- Purpose: take the pull on a pool robot's supply cable, so that none reaches the sealed gland further along.
- The cable is 10.5 mm thick with a soft jacket. It runs straight up the flat inner face of the hull's side wall. From the clamp's upper end it leads off to a grommet in the top cover, 90 mm further inboard, 23 mm to one side and 110 mm higher.
- Two 4.2 x 16 mm thread-forming screws come through the wall from outside, 10 mm to either side of the cable's centre line. Their heads bear 4.2 mm outside the inner face.
- Pull: up to 100 N along the cable, when someone hauls the robot out by it. The cable then draws taut toward the grommet, about 40° off the wall.
- Constantly wet with chlorinated water.
- The jacket must not be cut.
- The firm builds 30,000 robots a year, with one of these in each.

Because the wall is flat, it can serve as one jaw, and a single moulded piece is the other. Glass-filled polypropylene is stiff enough to keep pressing on the jacket and does not corrode.

The base is 30 x 20 mm and 3 mm thick. Two bosses take the screws and stop on the wall, so the squeeze is set by the moulding and not by how hard the screws are driven. At that point 8.9 mm is left for the 10.5 mm cable: a bite of 1.6 mm.

Three teeth across the cable, 7 mm apart, do the gripping. They are 2 mm high with crests that are flat for 0.4 mm and rounded on either side, which press into the jacket without cutting it on a straight pull. Cheeks 10.9 mm apart keep the cable centred and end 0.5 mm short of the wall, so they don't hold the bosses off.

A haul is not straight, though. It bends the cable about 40° over the upper tooth and the upper ends of the base and cheeks, and presses it on them with some 68 N. Sharp edges there could cut the jacket, so the crests' edges are rounded to 0.5 mm, the base's rim to 1 mm, and the cheeks' corners to 1 mm at the foot and 0.9 mm at the tip. Both ends are rounded, because the clamp also fits upside down. The cheeks end 1.1 mm short of the base's ends, to stand clear of its rounding. The 100 N hold is to be tested with the cable drawn off at that angle.

The part in build123d (millimetres):

```python
"""Cable clamp, built where it sits in the robot: Z is the distance from the robot's centre plane, and the wall's inner face lies at Z = 157.2.

The cable runs up along Y. The three teeth press it on the wall, and the bosses stop there.
"""

import math
from build123d import *

DRAFT, LEAST_DRAFT = 0.7, 0.55
PILOT = 3.4
BOSS_D = 8.4
CABLE_D = 10.5
CLAMP_SCREW_Y = 10
CLAMP_X = 157.2
CLAMP_BITE = 1.6
CREST_R, END_R = 0.5, 1  # spare the jacket when the cable is hauled at a slant


def lean(height, draft=DRAFT):
    return abs(height) * math.tan(math.radians(draft))


def turned(*outline):
    """A solid of revolution about Z, from (radius, z) corners."""
    return Solid.revolve(Face(Wire.make_polygon([(r, 0, z) for r, z in outline])), 360, Axis.Z)


def peg(d, z0, z1, draft=DRAFT, at=(0, 0)):
    """A round peg or core pin, d across at z0, that narrows toward z1."""
    return Pos(at[0], at[1]) * turned((0, z0), (d / 2, z0), (d / 2 - lean(z1 - z0, draft), z1), (0, z1))


def frame(x0, x1, y0, y1, z, r=0):
    wire = Wire.make_polygon([(x0, y0, z), (x1, y0, z), (x1, y1, z), (x0, y1, z)])
    return wire.fillet_2d(r, wire.vertices()) if r > 0 else wire


def block(x0, x1, y0, y1, z0, z1, r=0, draft=DRAFT):
    """A block with corner radius r that has its sizes at z0 and narrows toward z1."""
    d = lean(z1 - z0, draft)
    if not d:
        return Solid.extrude(Face(frame(x0, x1, y0, y1, z0, r)), (0, 0, z1 - z0))
    return Solid.make_loft([frame(x0, x1, y0, y1, z0, r), frame(x0 + d, x1 - d, y0 + d, y1 - d, z1, r and r - d)], True)


def drawn_in(corners, by):
    """A polygon's corners, with each side moved inward."""
    points = [Vector(p[0], p[1]) for p in map(tuple, corners)]
    inward = math.copysign(90, sum(a.cross(b).Z for a, b in zip(points, points[1:] + points[:1])))
    normals = [(b - a).normalized().rotate(Axis.Z, inward) for a, b in zip(points, points[1:] + points[:1])]
    return [p + (m + n) * (by / (1 + m.dot(n))) for p, m, n in zip(points, normals[-1:] + normals, normals)]


def prism(corners, z0, z1, draft=0):
    """A prism on a polygon that has its corners at z0 and narrows toward z1."""
    base = Wire.make_polygon([(p[0], p[1], z0) for p in map(tuple, corners)])
    if not draft:
        return Solid.extrude(Face(base), (0, 0, z1 - z0))
    return Solid.make_loft([base, Wire.make_polygon([p + Vector(0, 0, z1) for p in drawn_in(corners, lean(z1 - z0, draft))])], True)


def across(outline, x0=-300, x1=300):
    """A side view, (y, z) corners, drawn out along X, across the cable."""
    return Plane.YZ * prism(outline, x0, x1)


def pair(*shapes):
    return [*shapes, *[s.mirror(Plane.YZ) for s in shapes]]


def boss(at, root, tip, floor=None):
    """A screw boss and its pilot hole, which is cored down to floor."""
    way = math.copysign(1, tip - root)
    floor = root if floor is None else floor
    mouth = turned((0, tip + way), (PILOT / 2 + 0.5, tip + way), (PILOT / 2 + 0.5, tip), (PILOT / 2, tip - way * 0.5),
                   (PILOT / 2 - lean(tip - floor, LEAST_DRAFT), floor), (0, floor))
    return peg(BOSS_D + 2 * lean(tip - root), root, tip, at=at), Pos(at[0], at[1]) * mouth


crest_x = CLAMP_X - CABLE_D + CLAMP_BITE
floor = crest_x - 2
bosses = [boss((s * CLAMP_SCREW_Y, 0), floor - 1, CLAMP_X, floor - 1.7) for s in (-1, 1)]
with BuildPart() as clamp:
    add(block(-CLAMP_SCREW_Y - 5, CLAMP_SCREW_Y + 5, -10, 10, floor, floor - 3, 4, 0))
    fillet(clamp.faces().sort_by(Axis.Z)[-1].edges(), END_R)  # the base's rim
    add([across([(y - 1.5, floor), (y + 1.5, floor), (y + 0.5, crest_x), (y - 0.5, crest_x)], -CABLE_D / 2 - 1, CABLE_D / 2 + 1) for y in (-7, 0, 7)])
    fillet(clamp.edges().filter_by(Axis.X).group_by(Axis.Z)[-1], CREST_R)  # the teeth's crests
    add([post for post, _ in bosses])
    add(pair(block(CABLE_D / 2 + 0.2, CABLE_D / 2 + 2.4, -8.9, 8.9, floor, CLAMP_X - 0.5, END_R)))  # cheeks, clear of the rim's rounding
    add([hole for _, hole in bosses], mode=Mode.SUBTRACT)

result = clamp.part
```
